A depth camera in the patrol robot's tower looks out through a window in the round column. Its own infrared light must not scatter back into the lens inside the column, and dusty cooling air must stay off lens and window. Close the space between them.

Measure from the column's axis and from the window's centre height. The column's inner radius is 121, and the window is 32 across. The camera looks 30 degrees down, through the window's centre. Its case is 40 square with R4 corners; the middle of its front face is 88.2 from the axis and 20.1 above the window's centre. In front is a nose of 28 diameter, 26 long.

Felt-faced foam tape, 5 x 5, will seal against the column and wants about 1.5 of squeeze. The column is slid down over it. One per robot, 100 a year.

The hood joins a square case at 30 degrees to a curved wall, with a hollow in between. At 100 a year I wouldn't pay for a mould with slides. Sintered black PA12 makes the shape in one piece without supports. Its black alone isn't enough against stray infrared: the dyes usual on sintered parts can reflect much of it. The inside of the mouth must get a coat of matt carbon-black paint, which absorbs it, before the hood is fitted.

At the back, a pocket of 40.4 square, 2 deep, fits over the case and keeps the hood from turning. A 28.4 bore surrounds the nose, with a 1.8 mm wall.

At the front, the mouth is an upright oval, 32 wide and 48 high inside. The nose's tip sits about 7 above the window's centre, so a round mouth of the window's size would cut across it. I also raise the oval by 2.

The rim is 5 wide for the tape and curves about the column's axis at radius 117.5. With 5 of foam squeezed by 1.5, that meets the wall at 121 all round.

CAD program (build123d, mm):

```python
"""Depth hood."""

import math
from build123d import *

COLUMN_D = 250
COLUMN_WALL = 4
SENSOR_CASE = 40
SENSOR_CASE_L = 42
LENS_NOSE_D = 28
DEPTH_NOSE = 26
HOOD_MOUTH, HOOD_RISE, HOOD_WALL, HOOD_PLAY, HOOD_SEAL, HOOD_SQUEEZE = (32, 48), 2, 2, 0.4, 5, 1.5  # each lens and lamp is sealed to its own window
CORNER_R = 4
SHEET_T = 2
MAST = 60
SENSOR_BRACKET_LEGS = (10, 20, 58)
SENSOR_SEAT = 40
CAMERA_TILT = 10
DEPTH_TILT = 30


def around(radius, angles):
    return [(radius * math.cos(math.radians(a)), radius * math.sin(math.radians(a))) for a in angles]


def level(z):
    return Plane.XY.offset(z)


def round_plane(radius, angle, z):
    """On the tower, looking out; the angle counts from the back."""
    (x, y), = around(1, [angle])
    return Plane((radius * x, radius * y, z), x_dir=(-y, x, 0), z_dir=(x, y, 0))


def holes(plane, places, d, depth):
    """Round holes from a face inward."""
    with BuildSketch(plane) as sketch:
        with Locations(*places):
            Circle(d / 2)
    extrude(sketch.sketch, amount=depth, dir=-plane.z_dir, mode=Mode.SUBTRACT)


def sensor_seat(tilt):
    """The middle of the sensor's seat on a bracket's leaning face."""
    s, c = math.sin(math.radians(tilt)), math.cos(math.radians(tilt))
    return Plane((0, SENSOR_BRACKET_LEGS[1] + SENSOR_SEAT * c, SHEET_T / 2 + SENSOR_SEAT * s), x_dir=(1, 0, 0), z_dir=(0, -s, c)).offset(SHEET_T / 2)


HOOD_R = COLUMN_D / 2 - COLUMN_WALL + HOOD_SQUEEZE - HOOD_SEAL


def hood_mouth(grow, start, radius):
    """An upright oval round the window, from a plane out to a radius of the column. z looks out from the column's axis, and y is up."""
    with BuildPart() as part:
        with BuildSketch(level(start)), Locations((0, HOOD_RISE)):
            SlotOverall(HOOD_MOUTH[1] + 2 * grow, HOOD_MOUTH[0] + 2 * grow, rotation=90)
        extrude(amount=COLUMN_D / 2)
        Cylinder(radius, COLUMN_D, rotation=(90, 0, 0), mode=Mode.INTERSECT)
    return part.part


def bracket_at(angle, window_z, tilt=CAMERA_TILT):
    """A bracket on the mast, so high that its sensor looks through the window."""
    seat = sensor_seat(tilt).origin
    fall = (COLUMN_D / 2 - COLUMN_WALL / 2 - MAST / 2 - seat.Z) * math.tan(math.radians(tilt))
    return round_plane(MAST / 2, angle, window_z + fall - seat.Y).location


tilt = DEPTH_TILT
nose = DEPTH_NOSE

seat = Plane(round_plane(0, 0, 0).location.inverse() * bracket_at(0, 0, tilt) * sensor_seat(tilt).location).offset(SENSOR_CASE_L)
floor = seat.from_local_coords((0, -LENS_NOSE_D / 2, nose)).Z - HOOD_WALL
with BuildPart() as part:
    add(hood_mouth(HOOD_SEAL, floor - HOOD_WALL, HOOD_R))
    with BuildSketch(seat):
        Circle(LENS_NOSE_D / 2 + HOOD_WALL)
    extrude(amount=nose - HOOD_WALL)
    with BuildSketch(seat):
        RectangleRounded(*[SENSOR_CASE + 2 * HOOD_WALL] * 2, CORNER_R + HOOD_WALL)
    extrude(amount=HOOD_WALL, both=True)
    with BuildSketch(seat):
        RectangleRounded(*[SENSOR_CASE + HOOD_PLAY] * 2, CORNER_R)
    extrude(amount=-HOOD_WALL, mode=Mode.SUBTRACT)
    holes(seat.offset(nose), [(0, 0)], LENS_NOSE_D + HOOD_PLAY, nose)
    add(hood_mouth(0, floor, COLUMN_D / 2), mode=Mode.SUBTRACT)

result = part.part
```
